Background: a robot's mast is a frame of two slotted uprights inside a skin, 150 wide and 90 deep. This piece is the rear part of the lower skin. Visitors see it, and service staff take it off to reach the cables.

Datum: top of the mast's foot, z = 0; y = 0 at the seam with the front skin, rear positive.
1. The skin's back lies at y = 30. The next piece above starts at z = 852 and needs a visible gap.
2. The uprights' outer faces are at x = ±73.8, with M4 slot nuts at y = 10, at heights 9, 286, 563 and 841.
3. The foot has a 147 mm wide rim, 3 high, that goes inside the skin.
4. A stop-button housing, 56 wide with R4 corners, comes through the back from z = 639 to 779. Its edge is flush with the back; within that outline its shelf stands out 43 mm and the button 52 mm, and the skin must pass over both when it comes off.
5. Loads: a hand's push only. Indoors.
6. 20 a year.

This is a cover, not structure, so thin sheet will do: 1.2 mm 5052, laser-cut, folded to a channel and powder coated. The thickness also fits the room exactly, since 73.8 + 1.2 gives the mast's half width of 75, and the sides lie flat on the uprights.

The back corners are folded with a radius punch to R8 outside. The sides end at y = 0.6, half of a 1.2 mm seam. Length is 850 mm, which leaves 2 mm to the piece above. At the bottom the inside is 147.6 wide and slips over the foot's rim.

Eight 4.5 mm holes take M4 screws from the sides, so the back stays plain and the cover pulls off rearward.

The opening for the button housing is 57.6 x 141.6 mm with R4.8 corners: an even gap of 0.8 all round, so small errors in height don't make the two touch.

The model, in build123d:

```python
"""Column back."""

from build123d import *

COVER_T = 1.5
DECK_Z = 240
FRAME_TOP = DECK_Z - COVER_T
MAST_W, MAST_FRONT, MAST_SEAM, MAST_BACK, MAST_R, MAST_GAP = 150, 90, 150, 180, 30, 1.2
MAST_T, MAST_BACK_R = 1.2, 8
COLLAR_H = 27.5
COLUMN_Z = FRAME_TOP + COLLAR_H
HEAD_Z = 1117
HEAD_GAP = 2
COLUMN_SCREW_Z = (275, 552, 829, 1107)
PROFILE = 20
POD_Z = 1000
POD_W = 56
POD_ENDS = (-95, 45)
POD_WALL = 4
POD_GAP = 0.8
CLEAR = {2: 2.2, 2.5: 2.9, 3: 3.4, 4: 4.5, 5: 5.5, 6: 6.6, 10: 11}
MIN = Align.MIN
MID = Align.CENTER
UP = (0, 0, 1)
BACK = (0, 1, 0)
SIDES = (1, -1)


def on(point, normal, x_dir=None):
    """A place on a face, with z out of it."""
    return Plane(origin=point, x_dir=x_dir, z_dir=normal).location


def mast_screws(end, heights):
    """Along both sides of the mast, in the front (-1) or back (1) slots."""
    return [on((s * MAST_W / 2, MAST_SEAM + end * PROFILE / 2, z), (s, 0, 0), UP) for s in SIDES for z in heights]


def mast_outline(inset=0):
    """About the middle of the seam between the front and back covers."""
    with BuildSketch() as outline:
        with Locations((0, MAST_FRONT - MAST_SEAM + inset)):
            Rectangle(MAST_W - 2 * inset, MAST_BACK - MAST_FRONT - 2 * inset, align=(MID, MIN))
        fillet(outline.vertices().group_by(Axis.Y)[0], MAST_R - inset)
        fillet(outline.vertices().group_by(Axis.Y)[-1], MAST_BACK_R - inset)
    return outline.sketch


def mast_cover(end, z0, z1, heights):
    """The front (-1) or back (1) half of the mast's skin."""
    with BuildPart() as part:
        with BuildSketch():
            add(mast_outline())
            add(mast_outline(MAST_T), mode=Mode.SUBTRACT)
            with Locations((0, end * (MAST_GAP + MAST_W) / 2)):
                Rectangle(2 * MAST_W, MAST_W, mode=Mode.INTERSECT)
        extrude(amount=z1 - z0)
        with Locations([Pos(0, -MAST_SEAM, -z0) * place for place in mast_screws(end, heights)]):
            Hole(CLEAR[4] / 2, 2 * MAST_T)
    return part.part


COLUMN_TOP = HEAD_Z - HEAD_GAP / 2


def pod_outline(grow=0):
    """Where the pod passes the mast's back; z = 0 is the stop button's seat."""
    with BuildSketch(Plane.XZ) as outline:
        with Locations((0, POD_ENDS[0] - grow)):
            RectangleRounded(POD_W + 2 * grow, POD_ENDS[1] - POD_ENDS[0] + 2 * grow, POD_WALL + grow, align=(MID, MIN))
    return outline.sketch


with BuildPart() as part:
    add(mast_cover(1, COLUMN_Z, COLUMN_TOP, COLUMN_SCREW_Z))
    extrude(Pos(0, 0, POD_Z - COLUMN_Z) * pod_outline(POD_GAP), MAST_W, dir=BACK, mode=Mode.SUBTRACT)

result = part.part
```
